Inside a small pressure gauge that runs dry, a toothed lever turns a link's 1.34 mm stroke into 270 degrees of pointer travel, through an 8-tooth pinion (module 0.3, pressure angle 20 degrees, profile shift +0.5) 9.3 mm from the lever's 0.96 mm arbor. The link pulls with up to 2 N, at mid-scale 101 degrees from the line that runs from pinion through arbor, on a pin whose 0.5 mm foot suits 0.5 mm sheet; as sensing tubes vary, pliers must be able to set the crank anywhere from 1.6 to 2.35 mm in the assembled movement. Two 2.2 mm pillars, 5 mm from the arbor and 49.6 degrees either side of the line to the pinion, must stop the lever 26 degrees from mid-scale, and the case wall is 3.5 mm beyond the arbor; 3,000 a year, -40 to 60 C.

I let the lever swing 40 degrees over the scale. The ratio is then 270 / 40 = 6.75, or 54 teeth against 8, and the crank is 1.34 / (2 sin 20°), or about 1.95 mm.

- Only 10 of the 54 teeth are kept. They span 66.7 degrees, which leaves about one tooth in reserve beyond each stop.
- The arm is 1.8 mm wide, so its flanks meet the pillars at 26 degrees. The rim's 6.7 mm inner radius clears them by 0.6 mm.
- The crank eye hangs on a hairpin loop of 0.6 mm strip, which pliers open or close. With the pull square to the crank, the loop sees 2 x 1.5 = 3 N·mm, or 3 / 0.03 = 100 MPa.
- The crank stands 15 degrees off the arm's line, so the link pulls nearly square at mid-scale.

It is laser cut from 0.5 mm nickel silver, and its holes are reamed. The teeth are hobbed, true to the bore, and the arbor is soldered in.

CAD program (build123d, mm):

```python
"""Sector."""

from math import acos, cos, degrees, pi, radians, tan
from build123d import *

BREAK = 0.2


def polar(radius, angle):
    return Vector(radius, 0).rotate(Axis.Z, angle)


MODULE, PRESSURE_ANGLE, SHIFT, BACKLASH = 0.3, 20, 0.5, 0.03
SECTOR_TEETH = 54
SECTOR_CUT = 10
SECTOR_T = 0.5
RIM_IN_R = 6.7
ARM_W = 1.8
ARBOR_D = 1
CRANK, CRANK_ANGLE, CRANK_EYE_D = 1.95, 15, 1.4
LOOP_W, LOOP_GAP, LOOP_L = 0.6, 0.9, 1.6  # span is trimmed under pressure by bending this loop in the sector's tail: crank 1.6 to 2.35
SECTOR_R = MODULE * (SECTOR_TEETH / 2 + 1 - SHIFT)
PIN_D = 0.5


def fan(radius, middle, angle):
    with BuildSketch() as sketch:
        with BuildLine():
            arc = CenterArc((0, 0), radius, middle - angle / 2, angle)
            Polyline(arc @ 1, (0, 0), arc @ 0)
        make_face()
    return sketch.sketch


def tooth_gap(teeth, shift):
    """One involute gap, centred on +X."""
    pitch_r, slope = MODULE * teeth / 2, radians(PRESSURE_ANGLE)
    base_r, root_r, top_r = pitch_r * cos(slope), pitch_r + MODULE * (shift - 1.25), pitch_r + MODULE * (shift + 1.02)
    width = MODULE * (pi / 2 - 2 * shift * tan(slope)) + BACKLASH

    def flank(r):
        roll = acos(min(base_r / r, 1))
        return polar(r, degrees(width / 2 / pitch_r + tan(roll) - roll - tan(slope) + slope))

    foot_r = max(base_r, root_r + MODULE / 4)
    with BuildSketch() as gap:
        with BuildLine():
            Polyline((root_r, 0), flank(root_r), flank(foot_r))
            ThreePointArc(flank(foot_r), flank((foot_r + top_r) / 2), flank(top_r))
            Line(flank(top_r), (top_r + MODULE, 0))
            mirror(about=Plane.XZ)
        make_face()
    return gap.sketch


def sector_outline():
    with BuildSketch() as tail:
        with Locations((CRANK - (LOOP_GAP + LOOP_W) / 2, 0)):
            SlotCenterToCenter(2 * LOOP_L, LOOP_GAP + 2 * LOOP_W, 90)
            SlotCenterToCenter(2 * LOOP_L, LOOP_GAP, 90, mode=Mode.SUBTRACT)
        split(bisect_by=Plane.XZ)
        with Locations((CRANK, 0)):
            Circle(CRANK_EYE_D / 2)
    with BuildSketch() as outline:
        add(fan(SECTOR_R, 180, SECTOR_CUT * 360 / SECTOR_TEETH))
        Circle(RIM_IN_R, mode=Mode.SUBTRACT)
        Rectangle(RIM_IN_R + BREAK, ARM_W, align=(Align.MAX, Align.CENTER))
        Circle(ARM_W / 2)
        add(tail.sketch, rotation=CRANK_ANGLE)
    return outline.sketch


with BuildPart() as sector:
    extrude(sector_outline(), SECTOR_T)
    Hole(ARBOR_D / 2)
    with Locations(polar(CRANK, CRANK_ANGLE)):
        Hole(PIN_D / 2)
    gap = tooth_gap(SECTOR_TEETH, -SHIFT)
    with BuildSketch(), PolarLocations(0, SECTOR_TEETH):
        add(gap)
    extrude(amount=SECTOR_T, mode=Mode.SUBTRACT)

result = sector.part
```
